Please design the motor pinion for a robot's swivel drive. All distances run from the motor's flange face along its shaft.

The shaft is 22 mm, with its shoulder at 8 and its end at 34. It has a 6 mm key and an M6 thread in the end, for a screw with a washer of 28 × 2. The mating gear has 80 teeth, module 2, 20° pressure angle; its face runs from 28 to 43, and the centre distance is 104 mm. The pinion turns in a greased room of 58 mm diameter that ends at 50.

Peak torque is 11 N m, in both directions, and top speed 4,700 rpm. The robot reverses all day and should run quietly. One per robot, 3,000 robots a year.

A centre distance of 104 mm at module 2 leaves 104 − 80 = 24 teeth. The tip diameter is then 52 mm, 3 mm clear of the room's wall.

The tooth force is 11 / 0.024 = 460 N. Over the 15 mm face that is about 46 MPa of bending, so strength isn't the issue. Wear and noise are, at 12 m/s on the pitch line with constant reversing. Hence 16MnCr5: turned, broached, hobbed, case-hardened and lapped with its gear.

The teeth run from 25 to 44, past both faces of the mating gear, so that small errors in height don't shorten the contact. A 36 mm hub reaches back to the shaft's shoulder and leaves 4 mm over the keyway.

The end screw sits in a 30 mm recess, where its head stays below the pinion's face; 6.5 mm of steel remains under the teeth.

CAD program (FreeCAD, mm):

```python
"""S pinion."""

import math
import FreeCAD as App
import Part
from FreeCAD import Vector

UP = Vector(0, 0, 1)
LEAD = 0.5  # lead-in chamfer
KEY = {8: 2, 10: 3, 14: 5, 16: 5, 22: 6}  # DIN 6885, by shaft


def polar(radius, degrees):
    return Vector(radius * math.cos(math.radians(degrees)), radius * math.sin(math.radians(degrees)), 0)


def turned(profile):
    """A profile (diameter, z), revolved about z."""
    points = [Vector(d / 2, 0, z) for d, z in profile]
    return Part.Face(Part.makePolygon(points + points[:1])).revolve(Vector(0, 0, 0), UP, 360)


def chamfered(profile, size=LEAD):
    """An anticlockwise profile (diameter, z) with its square outer corners broken."""
    result = []
    for before, here, after in zip(profile[-1:] + profile[:-1], profile, profile[1:] + profile[:1]):
        a = Vector((here[0] - before[0]) / 2, here[1] - before[1], 0)
        b = Vector((after[0] - here[0]) / 2, after[1] - here[1], 0)
        if here[0] and a.cross(b).z > 0 and abs(a.dot(b)) < 1e-6 and min(a.Length, b.Length) > 2.5 * size:
            a, b = a * (size / a.Length), b * (size / b.Length)
            result += [(here[0] - 2 * a.x, here[1] - a.y), (here[0] + 2 * b.x, here[1] + b.y)]
        else:
            result.append(here)
    return result


# gear
module = 2
teeth = 24
backlash = 0.06
radius = module * teeth / 2
tip_d = 2 * (radius + module)


def flank(beyond=0):
    """(radius, half the tooth's angle) at the root, and at the foot, middle and tip of the 20 degree involute."""
    angle = math.radians(20)
    base, root, tip = radius * math.cos(angle), radius - 1.25 * module, tip_d / 2 + beyond
    thickness = module * math.pi / 2 - backlash
    foot = max(base, root)
    rolls = [(r, math.acos(min(base / r, 1))) for r in (root, foot, (foot + tip) / 2, tip)]
    return [(r, math.degrees(thickness / 2 / radius + math.tan(angle) - angle - math.tan(a) + a)) for r, a in rolls]


def tooth_gaps(start, end):
    """The gaps between spur teeth; a tooth stands on +x."""
    lift = Vector(0, 0, start)
    right, left = [[polar(r, side * (180 / teeth - half)) + lift for r, half in flank(0.2)] for side in (-1, 1)]
    gap = Part.Face(Part.Wire([
        Part.LineSegment(right[0], right[1]).toShape(),
        Part.Arc(right[1], right[2], right[3]).toShape(),
        Part.LineSegment(right[3], left[3]).toShape(),
        Part.Arc(left[3], left[2], left[1]).toShape(),
        Part.LineSegment(left[1], left[0]).toShape(),
        Part.LineSegment(left[0], right[0]).toShape(),
    ])).extrude(UP * (end - start))
    return [gap.rotated(Vector(0, 0, 0), UP, 360 * (k + 0.5) / teeth) for k in range(teeth)]


# motor shaft
shaft = 22
shoulder = 8
reach = 34

# pinion
hub = 36
teeth_from, end = 25, 44
recess = 30
web = reach + 0.5

blank = turned(chamfered([
    (shaft, shoulder), (hub, shoulder), (hub, teeth_from), (tip_d, teeth_from),
    (tip_d, end), (recess, end), (recess, web), (shaft, web),
]))
# the seam of the turned faces lies in a tooth gap and in the keyway
blank = blank.rotated(Vector(0, 0, 0), UP, 180 / teeth)

keyway_top = shaft / 2 + 2.8  # DIN 6885
keyway = Part.makeBox(keyway_top, KEY[shaft], web - shoulder, Vector(0, -KEY[shaft] / 2, shoulder))

pinion = blank.cut(tooth_gaps(teeth_from, end)).cut(keyway)

result = pinion
Part.show(result)
```
